- The window in the drop-down door of a laboratory instrument. Users watch the run through it.
- Behind it an ultraviolet (UVC) lamp disinfects the chamber; none of that light may pass.
- It lies on the outer face of a flat metal door frame 350 mm wide. Measured from the hinge axis, the frame's opening runs from 27 to 200 mm and is 324 mm wide.
- On the same face the hinge leaves end at 17 mm and the handle begins at 210 mm. The handle stands 3.5 mm proud of the frame, and the pane must not stand higher.
- Wiped with 70% ethanol; it may be knocked by hands and plates.
- Needed: 300 a year.

Glass would break when knocked, and acrylic crazes under ethanol. Tinted polycarbonate takes the knocks, tolerates wiping and absorbs UVC, so the window itself is the shield. It will yellow slowly on the lamp's side.

The blank is 3 mm sheet, which leaves 0.5 mm below the handle for the bond and the sheet's tolerance. The bond is elastic tape 0.25 mm thick, so the pane stays 0.25 mm below the handle; a 1 mm foam tape would lift it 0.5 mm past. It measures 349 x 191.5 mm and sits from 18 to 209.5 mm off the hinge axis, clear of leaves and handle. That laps the frame by 12.5 mm at the sides and at least 9 mm along the other two edges. The lap is wide enough for a bond all round, so no screw holes weaken the sheet or let light through.

A flat outline with 2 mm corners is routed in one pass and needs no tool of its own.

CAD program (build123d, mm):

```python
"""Pane, drawn with the door lying open: the origin is on the hinge axis, the handle lies toward -Y, and the frame's outer face (DOOR_BACK) looks down."""

from build123d import *

DOOR_W = 350
DOOR_T = 6
DOOR_FACE = -3.5
DOOR_BACK = DOOR_FACE - DOOR_T
PANE_T = 3
HANDLE_FROM = 210


def outline(*points):
    """A polygon whose corners (x, y, radius) are rounded."""
    with BuildSketch() as sketch:
        Polygon(*[p[:2] for p in points], align=None)
        for x, y, radius in (p for p in points if len(p) > 2):
            fillet(sketch.vertices().sort_by_distance((x, y, 0))[0], radius)
    return sketch.face()


def prism(face, axis, span, mode=Mode.ADD):
    """Extrudes an outline in y, z along X; in x, z along Y; in x, y along Z."""
    plane, way = {"X": (Plane.YZ, Vector(1, 0, 0)), "Y": (Plane.XZ, Vector(0, 1, 0)), "Z": (Plane.XY, Vector(0, 0, 1))}[axis]
    extrude(Pos(way * span[0]) * (plane * face), span[1] - span[0], dir=way, mode=mode)


def rounded(us, vs, radius):
    return outline((us[0], vs[0], radius), (us[1], vs[0], radius), (us[1], vs[1], radius), (us[0], vs[1], radius))


with BuildPart() as p:
    prism(rounded((0.5 - DOOR_W / 2, DOOR_W / 2 - 0.5), (0.5 - HANDLE_FROM, -18), 2), "Z", (DOOR_BACK - PANE_T, DOOR_BACK))

result = p.part
```
